- Closes the outer end of a robot's drive wheel hub, so that floor dust stays out of the ball bearing behind it.
- The hub is aluminium. Its bore is 24 mm in diameter and 4.5 mm deep, measured from a face that is sunk 1.5 mm below the hub's rim.
- The end of a fixed axle stands 6.5 mm behind that face; the cap turns and must not touch it.
- The robot's side cover lies 5 mm outside the face, and nothing may stand beyond it.
- Turns at up to 153 rpm, indoors, with no load but knocks.
- Two per robot, 1,000 a year.

With no load to carry, the cap only has to stay in and keep dust out. I turn it from 6061 bar: being aluminium like the hub, it keeps its fit as the wheel warms.

The spigot is 24.06 mm in the 24 mm bore, a press fit of 0.06 that needs no screw or glue. It is 4 mm long with a 0.6 mm tapered lead, and ends 2.5 mm short of the axle.

A 28 mm flange stops it on the sunk face and covers the joint. The flange is 3 mm high, so it stands 1.5 mm past the hub's rim and 2 mm inside the side cover's line. Its outer edge is bevelled down to 25 mm, so a passing object slides off.

CAD program (build123d, mm):

```python
"""Hub cap."""

from build123d import *

HUB_CAP_D = 28


def turned(*profile):
    """A solid of revolution about z from (diameter, z) corners."""
    with BuildPart(mode=Mode.PRIVATE) as part:
        with BuildSketch(Plane.XZ):
            Polygon(*[(d / 2, z) for d, z in profile], align=None)
        revolve(axis=Axis.Z)
    return part.part


HUB_CAP_PROFILE = [(HUB_CAP_D - 5, -4), (HUB_CAP_D - 3.94, -3.4), (HUB_CAP_D - 3.94, 0), (HUB_CAP_D, 0), (HUB_CAP_D, 1.5), (HUB_CAP_D - 3, 3)]

result = turned((0, -4), *HUB_CAP_PROFILE, (0, 3))
```
